Cooling air runs lengthwise under a finned iron pump housing and must stay between the fins. Design the cover that holds it there, 300 a year. The housing reaches about 100 °C.

Measure from the plane of the shafts downward, and from the housing's front face back; the housing is 200 long.
- Fin tips: 63 mm down over the middle, falling to 47 mm at the outermost fin, 58.5 mm from the centreline.
- Side walls, as cast: 17.5 mm down they stand 67.8 mm either side of the centreline. They widen towards the housing's ends, to 69.1 mm at 22 and at 178 mm.
- Fixing: a flange face 14 mm down, with M4 threads 77 mm either side of the centreline, at 71 and 144 mm.
- A drain plug sits 58 mm down on the centreline, at 163 mm. It must be opened with the cover in place.
- A sponge seal closes round the outside at 84 mm.
- The cabinet's floor is 86 mm down and its walls 89 mm either side.
- Air enters and leaves at the two ends.

Air takes the easiest way, so the cover has to follow the fins closely. A 1 mm DC01 sheet, laser-cut, folded and powder-coated, does it with straight bends: an 82 mm flat, two slopes at 40° and two upright sides, 141 mm wide overall. Its inner face lies 64.5 mm from the shafts, 1.5 mm off the tips over the middle, and the slopes follow the shorter outer fins.

It is 156 mm long, from 22 to 178, and leaves the housing's ends open to the air. The outside stays smooth at 84 mm, where the sponge has to seal.

Four tabs, 12 mm wide, fold out from the sides onto the flange, with 5 mm holes that give the M4 screws some play. Between the tabs the sides stop 3.5 mm short of the flange, so only the tabs have to fit. At the cover's two ends, though, full sides would clear the cast wall by only 0.4 mm, and a rough casting would foul them. The four free corners of the sides are therefore notched 4 × 4 mm, which leaves 1.7 mm. An 18 mm hole under the drain plug lets the key in and the water out.

CAD program (FreeCAD, mm):

```python
"""Lower shroud, drawn upside down: z runs downward from the plane of the shafts, y back from the housing's front face. Its hole gives access to the drain plug"""

import FreeCAD as App
import Part
from FreeCAD import Vector
from math import radians, sin, tan

BOTH = (1, -1)
SKIN = 1
SKIN_R = 1
STAGE_WIDTHS = (52, 32, 20, 14, 10)
PARTITION = 10
STAGES = [(sum(STAGE_WIDTHS[:i]) + i * PARTITION, sum(STAGE_WIDTHS[:i + 1]) + i * PARTITION) for i in range(len(STAGE_WIDTHS))]
SPLIT_T = 12
SPOT_DEPTH = 2
BALLAST_BOSS = (0, sum(STAGES[-1]) / 2)
OIL_SPOT_DS = (16, 16, 25)
SHROUD_W, SHROUD_FLAT, SHROUD_Z, SHROUD_SLOPE, SHROUD_R, SKIRT_Z = 141, 82, 65.5, 40, 2, 17.5  # outside, from the shafts
LOWER_SHROUD_SPAN = (22, 178)
SHROUD_NOTCH = 4  # off the sides' free corners, where the cast wall widens towards the housing's ends
SHROUD_TAB = (82, 12)
SHROUD_TABS_AT = (71, 144)
SHROUD_SCREWS = [(s * 77, y) for s in BOTH for y in SHROUD_TABS_AT]


def outline(*points):
    """A polygon; a third number rounds that corner."""
    corners = [Vector(p[0], p[1], 0) for p in points]
    edges, ends = [], []
    for i, p in enumerate(points):
        corner = corners[i]
        if len(p) == 2:
            ends.append((corner, corner))
            continue
        r = p[2]
        a = (corners[i - 1] - corner).normalize()
        b = (corners[(i + 1) % len(corners)] - corner).normalize()
        half = a.getAngle(b) / 2
        start, end = corner + a * (r / tan(half)), corner + b * (r / tan(half))
        middle = corner + (a + b).normalize() * (r / sin(half) - r)
        edges.append(Part.Arc(start, middle, end).toShape())
        ends.append((start, end))
    for a, b in zip(ends, ends[1:] + ends[:1]):
        edges.append(Part.LineSegment(a[1], b[0]).toShape())
    return Part.Face(Part.Wire(Part.sortEdges(edges)[0]))


def folded(points, start, end, t=SKIN, r=SKIN_R):
    """A sheet along y with bends of inside radius r; the metal lies to the right of the points (x, z)."""
    ways = [(Vector(*b, 0) - Vector(*a, 0)).normalize() for a, b in zip(points, points[1:])]
    sides = [Vector(w.y, -w.x, 0) * t for w in ways]
    first, last = Vector(*points[0], 0) + sides[0], Vector(*points[-1], 0) + sides[-1]
    near, far = [points[0]], [(first.x, first.y)]
    for p, a, b in zip(points[1:], sides, sides[1:]):
        outside = a.cross(b).z < 0
        q = Vector(*p, 0) + (a + b) * (1 / (1 + a.dot(b) / t ** 2))
        near.append((*p, r + t * outside))
        far.append((q.x, q.y, r + t * (not outside)))
    section = outline(*near, points[-1], (last.x, last.y), *far[::-1])
    section = section.rotated(Vector(0, 0, 0), Vector(1, 0, 0), 90)
    return section.translated(Vector(0, start, 0)).extrude(Vector(0, end - start, 0))


def bore(shape, places, d, depth):
    """Flat-bottomed or through holes, sunk from each place against its z."""
    for x, y, z in places:
        shape = shape.cut(Part.makeCylinder(d / 2, depth, Vector(x, y, z - depth)))
    return shape


def shroud_path(out=0, low=SKIRT_Z):
    """The outside of the shroud, grown by so much, from one side's free edge over the flat to the other's."""
    flat, side, top = SHROUD_FLAT / 2 + out * tan(radians(SHROUD_SLOPE / 2)), SHROUD_W / 2 + out, SHROUD_Z + out
    right = [(flat, top), (side, top - (side - flat) * tan(radians(SHROUD_SLOPE))), (side, low)]
    return [(-x, z) for x, z in right[::-1]] + right


def fin_shroud(start, end):
    """A hood over the fins of a housing half, on four tabs that are screwed to its flange; it keeps the cooling air between the fins."""
    (reach, wide), foot = SHROUD_TAB, SPLIT_T + SPOT_DEPTH + SKIN
    hood = folded(shroud_path(), start, end, r=SHROUD_R)
    tabs = []
    for y in SHROUD_TABS_AT:
        tab = folded([(-reach, foot), (-SHROUD_W / 2, foot), (-SHROUD_W / 2, SKIRT_Z)], y - wide / 2, y + wide / 2, r=SHROUD_R)
        tabs += [tab, tab.rotated(Vector(0, y, 0), Vector(0, 0, 1), 180)]
    hood = hood.multiFuse(tabs).removeSplitter()
    return bore(hood, [(*p, foot) for p in SHROUD_SCREWS], 5, SKIN)


shroud = fin_shroud(*LOWER_SHROUD_SPAN)
for y in LOWER_SHROUD_SPAN:  # each box is centred on the corners of both sides
    shroud = shroud.cut(Part.makeBox(2 * SHROUD_W, 2 * SHROUD_NOTCH, 2 * SHROUD_NOTCH, Vector(-SHROUD_W, y - SHROUD_NOTCH, SKIRT_Z - SHROUD_NOTCH)))
shroud = bore(shroud, [(*BALLAST_BOSS, SHROUD_Z)], OIL_SPOT_DS[0] + 2, SKIN)

result = shroud
Part.show(result)
```
